An aircraft's tailplane has a movable flap behind each half, and this part is that flap: two per aircraft, 120 a year. The datum is the hinge axis at the aircraft's middle. The flap fills the span from 31 to 372 mm and swings 20° each way. Three fixed lugs, 3 mm wide and 2.4 in radius, hold it at 64, 210 and 355 mm on a 1.5 mm wire that is pushed in from the tip. A hexagonal steel shaft, 4 mm across flats, lies on the hinge axis, ends at 51 mm and turns the flap against 0.1 N m of air load. The joint must have no play and must come apart when the tailplane half is taken off. The tailplane is symmetric and about 9 mm thick at the hinge. Outdoor use; weight at the tail is costly.

Weight at the tail and a firm grip on the shaft decide this part. It is sintered PA12, hollow, with a 0.8 mm skin, a round nose of 4.7 to 4.2 mm radius and a chord of 45 mm behind the hinge. The section is symmetric, so one shape turned over serves both sides.

The inner end is solid round a hexagonal socket, 4.1 mm across flats. A slit of 0.8 mm opens the socket to the rear, and an M2 screw 6.5 mm behind the axis draws it shut on the shaft. Both screw pockets are hexagonal, so either takes the head or the nut when the part is turned over.

The first lug has 0.3 mm of room on each side and locates the flap along the hinge. The others have 0.9 mm, as nylon grows. A funnel outboard of each lug leads the wire into its hole.

The model, in CadQuery:

```python
"""Elevator."""

import math

import cadquery as cq

SKIN = 0.8
PUSH, RUN = 0.2, 0.3  # sintered holes are this much wider than a bonded pin, and than one that turns
TAIL_TIP = 372
ELEVATOR_ROOT = 31.3
ELEVATOR_CHORD = 45
TAIL_LUGS = (64, 210, 355)
HEX, HEX_HALF, CLAMP_AT, CLAMP_SEAT, SLIT = 4, 51, (42, -6.5), 2.6, 0.8  # torque shaft, on which each elevator is clamped
WIRE = 1.5
LUG_WIDE = 3
LUG_R = 2.4
KNUCKLE, FUNNEL = 7, (6.4, 7)  # half a knuckle's length; mouth and length of the funnel that leads the wire into it


def block(x0, x1, y0, y1, z0, z1):
    return cq.Workplane().box(x1 - x0, y1 - y0, z1 - z0, centered=False).translate((x0, y0, z0))


def lead_in(x, d, size):
    """The chamfer at the mouth of a bore along the X axis."""
    return cq.Workplane(obj=cq.Solid.makeCone(d / 2 + size + 0.2, d / 2 - 0.2, size + 0.4, cq.Vector(x - 0.2, 0, 0), cq.Vector(1, 0, 0)))


def across_corners(flats):
    """The width of a hexagon over its corners, from that over its flats."""
    return flats / math.cos(math.pi / 6)


def flap_row(rows, x):
    return [u + (v - u) * (x - rows[0][0]) / (rows[1][0] - rows[0][0]) for u, v in zip(rows[0][1:], rows[1][1:])]


def flap(rows, x0, x1, inset=0.0):
    """A control surface behind its hinge, the X axis: a round nose and straight flanks. With inset, the room inside it."""
    def outline(x):
        r, chord = flap_row(rows, x)
        back = chord * (1 - inset / (r - 0.5))
        nose = r - inset
        return (
            cq.Workplane("YZ", origin=(x, 0, 0))
            .moveTo(0, nose)
            .threePointArc((nose, 0), (0, -nose))
            .lineTo(-back, -0.5)
            .lineTo(-back, 0.5)
            .close()
            .val()
        )
    return cq.Workplane(obj=cq.Solid.makeLoft([outline(x0), outline(x1)], True))


def funnel(x, mouth=FUNNEL[0]):
    """Its throat lies at x on the hinge, and it opens toward the tip, where the wire comes from."""
    return cq.Workplane(obj=cq.Solid.makeCone(WIRE / 2, mouth / 2, FUNNEL[1] + 0.1, cq.Vector(x, 0, 0), cq.Vector(1, 0, 0)))


def wire_way(start, end, lugs):
    way = cq.Workplane("YZ", origin=(start, 0, 0)).circle((WIRE + PUSH) / 2).extrude(end - start)
    for x in lugs:
        way = way.union(funnel(x + KNUCKLE))
    return way


ELEVATOR_ROWS = [(ELEVATOR_ROOT, 4.7, ELEVATOR_CHORD), (TAIL_TIP, 4.2, ELEVATOR_CHORD)]

room = flap(ELEVATOR_ROWS, ELEVATOR_ROOT - 1, TAIL_TIP - 1, SKIN)
for x in TAIL_LUGS:
    room = room.cut(block(x - KNUCKLE, x + KNUCKLE + FUNNEL[1], -LUG_R - 2, 10, -10, 10))
room = room.cut(block(0, HEX_HALF + 1.5, CLAMP_AT[1] - 3.5, 10, -10, 10))
room = room.cut(block(0, TAIL_LUGS[0], -4, 10, -10, 10))

elevator = flap(ELEVATOR_ROWS, ELEVATOR_ROOT, TAIL_TIP).cut(room)

# The first lug locates the surface along its hinge; the others have room.
for x in TAIL_LUGS:
    play = RUN if x == TAIL_LUGS[0] else 3 * RUN
    elevator = elevator.cut(block(x - LUG_WIDE / 2 - play, x + LUG_WIDE / 2 + play, -LUG_R - 0.7, 10, -10, 10))
elevator = elevator.cut(wire_way(TAIL_LUGS[0] - 10, TAIL_TIP, TAIL_LUGS))

# a slit socket, which the screw behind it draws shut on the shaft
socket = (
    cq.Workplane("YZ")
    .polygon(6, across_corners(HEX + 0.1))
    .extrude(HEX_HALF + 2)
    .union(block(0, HEX_HALF + 2, -12, 0, -SLIT / 2, SLIT / 2))
)
elevator = elevator.cut(socket).cut(lead_in(ELEVATOR_ROOT, HEX + 0.3, 0.8))

elevator = elevator.cut(cq.Workplane().center(*CLAMP_AT).circle((2 + RUN) / 2).extrude(CLAMP_SEAT, both=True))
for side in (1, -1):  # either pocket takes the screw's head, or keeps its nut from turning
    pocket = (
        cq.Workplane("XY", origin=(*CLAMP_AT, side * CLAMP_SEAT))
        .polygon(6, across_corners(4 + PUSH))
        .extrude(side * 3)
    )
    elevator = elevator.cut(pocket)

result = elevator
```
